The limb of a prosthetic thumb is a tube with its motor inside. This part closes the tube, forms the last joint as a fixed bend, and carries a rubber pad. Measure x along the limb from the thumb's pivot, and z toward the gripping side.

- The limb ends square at x = 79.5. Its 12.7 mm bore lies at z = 12 and is free beyond the motor's end at x = 73.2.
- A 6 mm cable channel at z = 6.3 opens into the same end and must be closed.
- A 3 mm pin crosses the limb at x = 76.5, z = 12.
- The pad's back face lies 10 mm from the point x 79.5, z 13.5, square to a line bent 38° toward the gripping side. On that line the pad has a round socket, 8.1 mm wide and deep.
- Grip force on the pad: 40 N. The tip must not turn or work loose.
- 100 a year.

A bent, rounded cap with a plug on one side and a peg on the other has no simple direction to mill from. It is investment-cast in A356, and only the pin's hole is drilled.

The plug is 12.5 mm across and reaches back to x = 73.7, so it fills the bore for 5.8 mm and stops 0.5 mm short of the motor. A second, smaller rod of 5.6 mm enters the cable channel. It shuts the channel, and because it lies off the bore's axis the tip goes in only one way round. It has 0.2 mm of air all round, 5.7 mm off that axis, and the plug has 0.1 mm in its bore, so without the pin the tip could turn by 0.3 / 5.7, or 3°, either way. The 3 mm cross pin fits its hole closely: it holds the tip in and keeps it from turning. A sideways 40 N on the pad, 13 mm off the bore's axis, puts 520 / 12.5 = 42 N on the pin at each side of the plug, or 6 MPa over its 7.1 mm².

Outside, the cap follows the 38° bend, with a heel on its back. A heel that tapers to x = 84 and is cut off square there would leave a sharp-edged flat about 7 mm wide and 3 mm high. This one closes in a dome over its last 3 mm, with a radius of about 3² / 6.5 = 1.4 mm where the dome begins, and its tip lies inside the cap. The cap ends in a flat for the pad, from which an 8 mm peg stands 8 mm proud. With 40 N acting 8 mm out, the peg's root sees 320 / 50 = 6.4 MPa.

The part in build123d (millimetres):

```python
"""Thumb tip."""

import functools
import math
from bisect import bisect
from itertools import accumulate
from build123d import *

PIVOT_D = 3
THUMB_CRANK = 12
THUMB_ROWS = [(14, -9.2, 9.2, -0.8, 20.8, 2.9, 10), (22, -9.7, 9.7, -1.1, 21.5, 2.8, 10), (33, -10, 10, -1.8, 22, 2.6, 10), (45, -10, 10, -2.6, 21.4, 2.6, 10), (57, -9.4, 9.4, -0.6, 20.8, 2.6, 10),
              (69, -8.8, 8.8, 1.6, 20.8, 2.8, 11), (79.5, -8.6, 8.6, 2.2, 22, 3, 11)]
THUMB_BORE = 12.7
THUMB_PIN_X = 76.5
SPIGOT_X = 73.7
THUMB_TIP_BEND = 38
THUMB_TIP_ROWS = [(-8, -8.4, 8.4, -8, 8, 3, 0), (3, -8.6, 8.6, -8.4, 8.2, 2.7, 0), (9, -8.4, 8.4, -8.1, 8.4, 2.3, 0), (22, -7.6, 7.6, -7, 7.4, 2.2, 0)]
THUMB_HEEL_ROWS = [(78.5, -7.6, 7.6, 2.3, 16, 3, 10), (84, -6.5, 6.5, 2.6, 14, 2.6, 9)]  # the heel on the back of the bend; the tip of its dome lies inside the cap
CHANNEL_D, CHANNEL_Z = 6, 6.3  # drilled for the lead, under the drive
CAP_X, PEG_D, PEG_L = 10, 8, 8


def section(x, y0, y1, z0, z1, n, mid, slope, side):
    """The outline across X at x: y0 to y1 wide at height mid, z0 to z1 high. n: 2 an ellipse, 3 full, 6 nearly square; (above, below) if they differ. Both halves lean in from mid by slope, the draft."""
    y, half, edges = (y0 + y1) / 2, (y1 - y0) / 2, []
    for high, power in zip((z1 - mid, z0 - mid), n if isinstance(n, tuple) else (n, n)):
        if abs(high) < 1e-6:
            edges.append(Edge.make_line((x, y1, mid), (x, y0, mid)))
            continue
        lean = min(slope * abs(high), 0.6 * half)
        turns = [k * math.pi / 400 for k in range(401)]
        rise = [abs(math.sin(t)) ** (2 / power) if 0 < k < 400 else 0 for k, t in enumerate(turns)]
        fine = [Vector(x, y + (half - lean * r) * math.copysign(abs(math.cos(t)) ** (2 / power), math.cos(t)), mid + high * r) for t, r in zip(turns, rise)]
        run = [0, *accumulate((b - a).length for a, b in zip(fine, fine[1:]))]
        spots = [(bisect(run, s := run[-1] * k / 12) - 1, s) for k in range(1, 12)]
        points = [fine[0], *(fine[i] + (fine[i + 1] - fine[i]) * ((s - run[i]) / (run[i + 1] - run[i])) for i, s in spots), fine[-1]]
        ways = [Vector(0, -lean, way * high).normalized() * (run[-1] / 12) for way in (1, -1)]
        edges.append(Edge.make_spline(points, ways, parameters=list(range(13)), scale=False))
    return Wire([edges[side < 0], Edge.make_line((x, y0, mid), (x, y1, mid))] if side else edges)


def rounded(s, depth, how):
    """Rows that close the end s over depth: a "dome", a barrel about "y" or "z" (which narrows at its tip, for draft), or "flat" with an edge of that radius."""
    x, y0, y1, z0, z1, n, mid = s
    y, out = (y0 + y1) / 2, []
    for f in (0.12, 0.2, 0.3, 0.4, 0.5, 0.6, 0.7, 0.8, 0.87, 0.93, 0.97, 0.99, 1):
        fy, fz = {"dome": (f, f), "y": (1, f), "z": (f, 1 - (1 - f) ** 4 * 1.3), "flat": (1, 1)}[how]
        edge = abs(depth) * (1 - f) * (how == "flat")
        out.append((x + depth * (1 - math.sqrt(1 - f * f)), y + (y0 - y) * fy + edge, y + (y1 - y) * fy - edge, mid + (z0 - mid) * fz + edge, mid + (z1 - mid) * fz - edge, n, mid))
    return out


def even(rows):
    """Rows at even steps, on curves that pass through the given ones and never overshoot them: a loft through uneven sections bulges."""
    flat = [(*r[:5], *(r[5] if isinstance(r[5], tuple) else (r[5], r[5])), r[6]) for r in rows]
    steps = [math.hypot(b[0] - a[0], max(abs(v - u) for u, v in zip(a[1:5], b[1:5]))) for a, b in zip(flat, flat[1:])]
    rates = [[(v - u) / h for u, v in zip(a, b)] for a, b, h in zip(flat, flat[1:], steps)]
    slopes = [rates[0], *([2 * p * q / (p + q) if p * q > 0 else 0 for p, q in zip(a, b)] for a, b in zip(rates, rates[1:])), rates[-1]]
    out, count = [], min(max(round(sum(steps) / 15), 20), 40)
    for i in range(count):
        s, k = i * sum(steps) / (count - 1), 0
        while k < len(steps) - 1 and s > steps[k]:
            s, k = s - steps[k], k + 1
        t, h = s / steps[k], steps[k]
        r = [(1 + 2 * t) * (1 - t) ** 2 * a + t * (1 - t) ** 2 * h * p + t * t * (3 - 2 * t) * b + t * t * (t - 1) * h * q for a, b, p, q in zip(flat[k], flat[k + 1], slopes[k], slopes[k + 1])]
        out.append((*r[:5], (r[5], r[6]), r[7]))
    return out


def laid(rows, wall, start, end, past):
    rows = [(*r[:5], r[5] if len(r) > 5 else 2.5, r[6] if len(r) > 6 else (r[3] + r[4]) / 2) for r in rows]
    if wall:
        slope = lambda k, i: (rows[min(k + 1, len(rows) - 1)][i] - rows[max(k - 1, 0)][i]) / (rows[min(k + 1, len(rows) - 1)][0] - rows[max(k - 1, 0)][0])
        rows = [(r[0], *(r[i] + wall * math.hypot(1, slope(k, i)) * (1 if i % 2 else -1) for i in range(1, 5)), *r[5:]) for k, r in enumerate(rows)]
    for way, how in ((1, start), (-1, end)):
        first, rest = (rows[0], rows[1:]) if way > 0 else (rows[-1], rows[-2::-1])
        first = (first[0] + way * (wall if how else -past * bool(wall)), *first[1:])
        rows = ((rounded(first, way * max(how[0] - wall, 1), how[1]) if how else [first]) + rest)[::way]
    return even(rows)


def body(rows, wall=0.0, start=None, end=None, side=0, past=1.0, draft=1.5, at=Plane.XY):
    """A smooth solid along X through rows (x, y0, y1, z0, z1, n, mid); n and mid may be left off; mid = z0 (a flat bottom) is for solid bodies with square or dome ends only.
    start, end: (depth, "dome", "y", "z" or "flat") closes that end inside the first or last x, round or with an edge radius, and the next row lies further in than depth; None cuts it square and leaves it open.
    With wall: the room inside, which runs past an open end. side: 1 or -1 gives only what lies above or below mid; a room then reaches 1 past it, so that a half shell is the one less the other. at: where X, Y and Z lie."""
    rows = [(*r[:6], r[6] - side * bool(wall)) for r in laid(rows, wall, start, end, past)]
    near = [(rows[max(k - 1, 0)], rows[min(k + 1, len(rows) - 1)]) for k in range(len(rows))]
    steep = [min(math.hypot(1, max(abs(b[1] - a[1]), abs(b[2] - a[2])) / (b[0] - a[0])), 4) for a, b in near]
    return Solid.make_loft([at * section(*r, math.tan(math.radians(draft)) * s, side) for r, s in zip(rows, steep)])


def box(x, y, z):
    """The block between three pairs of bounds."""
    return Solid.make_box(x[1] - x[0], y[1] - y[0], z[1] - z[0], Plane(origin=(x[0], y[0], z[0])))


def rod(d, start, end):
    way = Vector(end) - Vector(start)
    return Solid.make_cylinder(d / 2, way.length, Plane(origin=start, z_dir=way))


THUMB_TIP = Pos(THUMB_ROWS[-1][0], 0, THUMB_CRANK + 1.5) * Rot(0, -THUMB_TIP_BEND, 0)


@functools.cache
def thumb_end():
    return body(THUMB_TIP_ROWS, end=(8, "dome"), draft=0)


def thumb_tip_blank():
    end = THUMB_ROWS[-1][0]
    with BuildPart() as tip:
        add(THUMB_TIP * (thumb_end() & box((-9, CAP_X), (-20, 20), (-20, 20))))
        add(body(THUMB_HEEL_ROWS, end=(3, "dome"), draft=0))
        add(box((0, end), (-20, 20), (-20, 40)), mode=Mode.SUBTRACT)
        add(rod(THUMB_BORE - 0.2, (SPIGOT_X, 0, THUMB_CRANK), (end + 2, 0, THUMB_CRANK)))
        add(rod(CHANNEL_D - 0.4, (SPIGOT_X, 0, CHANNEL_Z), (end, 0, CHANNEL_Z)))  # this key clocks it, and shuts the lead's channel
        add(THUMB_TIP * rod(PEG_D, (CAP_X - 1, 0, 0), (CAP_X + PEG_L, 0, 0)))
    return tip.part


with BuildPart() as tip:
    add(thumb_tip_blank())
    add(rod(PIVOT_D, (THUMB_PIN_X, -12, THUMB_CRANK), (THUMB_PIN_X, 12, THUMB_CRANK)), mode=Mode.SUBTRACT)

result = tip.part
```
